Dirty air in a robot vacuum rises from the brush into a lift-out dust bin, and the joint between them needs a seal, 1,000,000 a year. Measured from the centre of the duct's opening, which is 69 × 13.5 mm in a flat top face, the bin's flat underside lies 1.85 mm above that face and rises toward the front by 0.6° of mould draft, with its own opening of about 67 × 11.5 mm on the same centre; the bin's front edge lies 9 mm ahead of the centre. The seal faces 2,000 Pa of suction and gritty dust, and must recover each time the bin is lifted straight off.

The bin closes straight down onto the joint, so a flat foam frame is enough and nothing rubs along it. Foam takes up moulding tolerances at a low force, which matters because the seal pushes up against a bin that lifts out by hand.

The frame is 2.5 mm thick. The gap grows from 1.75 mm at the frame's rear edge to 1.94 mm at its front edge, so the foam is squeezed by 0.75 mm at the rear and 0.56 mm at the front, 30% and 22%, and it still touches if the bin sits slightly high.

Its opening is 68.8 × 13.3 mm, within 0.1 mm a side of the duct's, so hardly any foam stands in the stream to catch hair. The outside is 73.6 × 18.1 mm, which leaves a band 2.4 mm wide and reaches just to the bin's front edge. Both outlines have rounded corners and are cut in one stroke of a steel-rule die.

The part in CadQuery (millimetres):

```python
"""Inlet gasket. Its underside is z = 0, the centre of its opening is at x = -3, y = 23.25, and the bin's front is toward -y."""

import cadquery as cq

SPOUT = (-36, 30, 18, 28.5)


def oblong(x0, x1, y0, y1, grow=0, r=0):
    """An oblong, grown all round, with its outer corners rounded."""
    return (
        cq.Sketch()
        .push([((x0 + x1) / 2, (y0 + y1) / 2)])
        .rect(x1 - x0 + 2 * grow, y1 - y0 + 2 * grow)
        .reset()
        .vertices()
        .fillet(r + grow)
        .reset()
    )


DUCT_BORE = 1.4
INLET_GASKET_T = 2.5
t = INLET_GASKET_T

opening = cq.Workplane("XY").placeSketch(oblong(*SPOUT, DUCT_BORE, 1)).extrude(t)

result = cq.Workplane("XY").placeSketch(oblong(*SPOUT, 3.8, 1)).extrude(t).cut(opening)
```
